Two identical pins join the halves of a small carriage that presses the gate of a vacuum valve onto its seat, which makes 1,200 pins a year. Each passes through reamed 4 mm holes and must stay free to turn, with little play, since play comes off the gate seal's squeeze; measured from the middle outward on both sides, the front pin holds carriage lugs from 3.5 to 6.8 mm, gate lugs from 6.9 to 10.4 mm and links from 10.5 to 14.5 mm, while the rear pin holds a block from 4.5 to 10.4 mm and the same links, with side rollers limiting its reach to 17.5 mm. At the front pin each link pushes with 435 N along the valve and 293 N toward the seat, and each gate lug pushes back with 325 N, over 80,000 cycles without grease, in vacuum and through bakes at 200 °C.

Bending decides the material. At the front pin each link's 435 N acts 7.35 mm outside the middle of the carriage lug, which gives 435 · 7.35 / 6.1 = 524 MPa; the forces toward the seat raise it to about 550 MPa. Annealed 304L would yield, so the pin is 17-4PH, turned from bar and then aged.

It is 3.96 mm in diameter, +0.022/0, so it always turns in a 4 mm hole and wastes little of the seal's squeeze. It runs dry, so its wear is to be tested.

With no head, and a groove for a standard 3.2 mm E-ring at each end, it can be ground end to end. The grooves start 14.6 mm from the middle, 0.1 mm beyond the links.

Past each groove 1 mm of pin backs the ring, with a 0.4 mm chamfer to lead it through the holes. That makes 32.6 mm overall, and the ends stay 1.2 mm inside the rollers' limit.

The part in OpenSCAD (millimetres):

```openscad
// Hinge pin.

$fn = 96;

EDGE = 0.4;
PLAY = 0.04;
PIN_D = 4;
CLIP_D = 3.2;
CLIP_GROOVE = 0.7;
PIN_TIP = 1;
THICK = 4;
SIDE_PLAY = 0.1;
BOSS_OUT = 10.4;
TOGGLE_Y = BOSS_OUT + SIDE_PLAY;
HINGE_HALF = TOGGLE_Y + THICK + SIDE_PLAY;

// A solid of revolution about z, from [diameter, z] corners.
module turned(corners) {
    rotate_extrude()
        polygon([for (c = corners) [c[0] / 2, c[1]]]);
}

// A groove for a DIN 6799 E-ring, from z on, and the pin's tip.
function pin_end(z) =
    let (d = PIN_D - PLAY, tip = z + CLIP_GROOVE + PIN_TIP)
    [
        [d, z],
        [CLIP_D, z],
        [CLIP_D, z + CLIP_GROOVE],
        [d, z + CLIP_GROOVE],
        [d, tip - EDGE],
        [d - 2 * EDGE, tip],
        [0, tip]
    ];

upper = pin_end(HINGE_HALF);
lower = [for (i = [len(upper) - 1 : -1 : 0]) [upper[i][0], -upper[i][1]]];

turned(concat(lower, upper));
```
